- A glue valve has to stand 28 mm in front of its carrier plate. This part bridges the gap. Valve and part come off together from the front for cleaning, and must return to the same place.
- Datum: x from the valve's middle, z from the plate's lower edge.
- Plate: M4 threads at x -19, z 18 and at x ±19, z 58; two 4 mm pins at x ±19, z 6, standing out 5 mm.
- Valve's back: 26 mm wide, M4 threads at x 0, z 16 and 34; two 4 mm pins at x -7, z 5 and 41, standing out 5 mm.
- An air valve beside it covers x 13 to 28, z 6 to 54, from 3 mm before the valve's back.
- Keep within z -3 and 80.
- Valve and full syringe weigh about 0.4 kg and move at 600 mm/s.
- 300 a year.

Two sets of pins on opposite faces, and screws that must be reached from the front, call for a solid block: 52 x 64 x 28 mm, milled from 6061-T6.

The valve's own screws must not be disturbed when the pair comes off, so they go in from behind. A 24 x 48 mm pocket, 20 mm deep, takes their heads and leaves an 8 mm web. That web still holds the valve's upper blind pin seat, and the pocket removes weight from the moving head.

Three counterbored M4 holes run through the full 28 mm at the plate's threads. A fourth, at x 19, z 18, would lie behind the air valve where no key could reach, so there is none.

On each face one pin enters a 4.02 mm hole and the other a slot. The hole sets the place and the slot the angle, so the nozzle returns to its spot. The block is anodised black with all four pin seats plugged: a coat of 10 µm would narrow a 4.02 mm hole to about 4.01 mm, and an m6 pin may measure 4.012 mm.

CAD program (build123d, mm):

```python
"""Valve mount. Stands the valve off the plate. Valve and mount come off together by three screws from the front, and go back on the same two pins.
Drawn where it stands in the machine: the plate's lower edge is z = 308 and its face y = 309; the front looks toward -y."""

import math
from build123d import *

CLEAR = {3: 3.4, 4: 4.5, 5: 5.5, 6: 6.6}
SINK = {3: (6.5, 3.5), 4: (8, 4.4)}  # counterbore: diameter, depth
PIN_SLIP = 4.02
PIN_SLOT = (5.5, 4.03)
PIN_ROOM = 5.5
BACK = -28
CARRIAGE_EAR_TOP = 35
X_SEAT = 425
Z_SEAT = X_SEAT - CARRIAGE_EAR_TOP + BACK
TOOL_T = 10
TOOL_BACK = Z_SEAT - CARRIAGE_EAR_TOP
VALVE_PLATE_T = 8
VALVE_PLATE_Z = (308, 468)
VALVE_PLATE_FRONT = TOOL_BACK - TOOL_T - VALVE_PLATE_T
MOUNT_W, MOUNT_Z, MOUNT_SCREW_X, MOUNT_SCREW_Z, MOUNT_PIN_Z = 52, (VALVE_PLATE_Z[0], 372), 19, (326, 366), 314
VALVE_Y = 255
VALVE_REAR = 26
VALVE_SCREW_Z, VALVE_PIN_X, VALVE_PIN_Z = (324, 342), -7, (313, 349)
RIGHT = (1, 0, 0)
FRONT = (0, -1, 0)
REAR = (0, 1, 0)


def pair(v, middle=0):
    return (middle - v, middle + v)


def grid(xs, ys, zs=0):
    """Every point that the given values make."""
    xs, ys, zs = (v if isinstance(v, (tuple, list)) else (v,) for v in (xs, ys, zs))
    return [(x, y, z) for x in xs for y in ys for z in zs]


def facing(way, points):
    """Places on a face whose outside looks that way."""
    return [Location(Plane(p, z_dir=way)) for p in points]


def mirrored(half):
    """A whole outline from the half that has x >= 0."""
    return half + [(-p[0], *p[1:]) for p in half[::-1]]


def rounded_face(points):
    """A face through corners (x, y) or (x, y, radius)."""
    corners = []
    for k, p in enumerate(points):
        here, radius = Vector(p[0], p[1]), p[2] if len(p) > 2 else 0
        a, b = ((Vector(q[0], q[1]) - here).normalized() for q in (points[k - 1], points[(k + 1) % len(points)]))
        half = math.radians(a.get_angle(b)) / 2
        corners.append((here + a * (radius / math.tan(half)), radius and here + (a + b).normalized() * (radius / math.sin(half) - radius), here + b * (radius / math.tan(half))))
    edges = []
    for (start, middle, end), (following, _, _) in zip(corners, corners[1:] + corners[:1]):
        if isinstance(middle, Vector):
            edges.append(Edge.make_three_point_arc(start, middle, end))
        if (following - end).length > 1e-6:
            edges.append(Edge.make_line(end, following))
    face = Face(Wire(edges))
    return face if face.normal_at().Z > 0 else -face


def rounded_slot(length, width):
    return rounded_face(mirrored([(length / 2, -width / 2, width / 2), (length / 2, width / 2, width / 2)]))


class Turned(BasePartObject):
    """A body of revolution about z through (diameter, z) points."""

    def __init__(self, points, mode=Mode.ADD):
        super().__init__(Solid.revolve(Plane.XZ * rounded_face([(p[0] / 2, *p[1:]) for p in points]), 360, Axis.Z), mode=mode)


class Drilled(Turned):
    """A hole down from the face, in steps of (diameter, depth); a blind one ends in the drill's point."""

    def __init__(self, *steps, point=False):
        line, top = [(0, 0)], 0
        for d, depth in steps:
            line += [(d, -top), (d, -depth)]
            top = depth
        super().__init__(line + [(0, -top - point * steps[-1][0] / 2 * math.tan(math.radians(20)))], mode=Mode.SUBTRACT)


class Clearance(Drilled):
    """A screw's clearance hole, with or without a counterbore."""

    def __init__(self, m, depth, sunk=False):
        super().__init__(*([SINK[m]] if sunk else []), (CLEAR[m], depth))


class Reamed(Drilled):
    """A close hole; a blind one is drilled a little deeper than it is reamed."""

    def __init__(self, d, depth, blind=True):
        super().__init__((d, depth), *[(round(d - 0.2, 1), depth + 0.5)] * blind, point=blind)


def pin_seats(way, points, wall=0):
    """The first pin places the piece in a hole, and the second clocks it in a slot. They go through a wall, or are blind."""
    hole, slot = points
    with Locations(*facing(way, [hole])):
        Reamed(PIN_SLIP, wall or PIN_ROOM, not wall)
    extrude(Plane(slot, Vector(slot) - Vector(hole), way) * rounded_slot(*PIN_SLOT), amount=wall or PIN_ROOM, dir=-Vector(way), mode=Mode.SUBTRACT)


def across(y):
    """The plane at y that has x to the right and z up; its normal points to the front."""
    return Plane((0, y, 0), RIGHT, FRONT)


MOUNT_SCREWS = [(-MOUNT_SCREW_X, MOUNT_SCREW_Z[0]), *((x, MOUNT_SCREW_Z[1]) for x in pair(MOUNT_SCREW_X))]  # the air valve stands before a fourth
MOUNT_PINS = grid(pair(MOUNT_SCREW_X), VALVE_PLATE_FRONT, MOUNT_PIN_Z)
MOUNT_FRONT, MOUNT_WEB, MOUNT_POCKET = VALVE_Y + VALVE_REAR, 8, (24, 48, 7)
VALVE_PINS = grid(VALVE_PIN_X, MOUNT_FRONT, VALVE_PIN_Z)

with BuildPart() as mount:
    with BuildSketch(across(VALVE_PLATE_FRONT)):
        with Locations((0, sum(MOUNT_Z) / 2)):
            RectangleRounded(MOUNT_W, MOUNT_Z[1] - MOUNT_Z[0], 2)
    extrude(amount=VALVE_PLATE_FRONT - MOUNT_FRONT)
    with BuildSketch(across(VALVE_PLATE_FRONT)):
        with Locations((0, sum(MOUNT_Z) / 2)):
            RectangleRounded(*MOUNT_POCKET)
    extrude(amount=VALVE_PLATE_FRONT - MOUNT_FRONT - MOUNT_WEB, mode=Mode.SUBTRACT)
    with Locations(*facing(FRONT, [(x, MOUNT_FRONT, z) for x, z in MOUNT_SCREWS])):
        Clearance(4, VALVE_PLATE_FRONT - MOUNT_FRONT, sunk=True)
    pin_seats(REAR, MOUNT_PINS)
    pin_seats(FRONT, VALVE_PINS)
    with Locations(*facing(REAR, grid(0, MOUNT_FRONT + MOUNT_WEB, VALVE_SCREW_Z))):
        Clearance(4, MOUNT_WEB)

result = mount.part
```
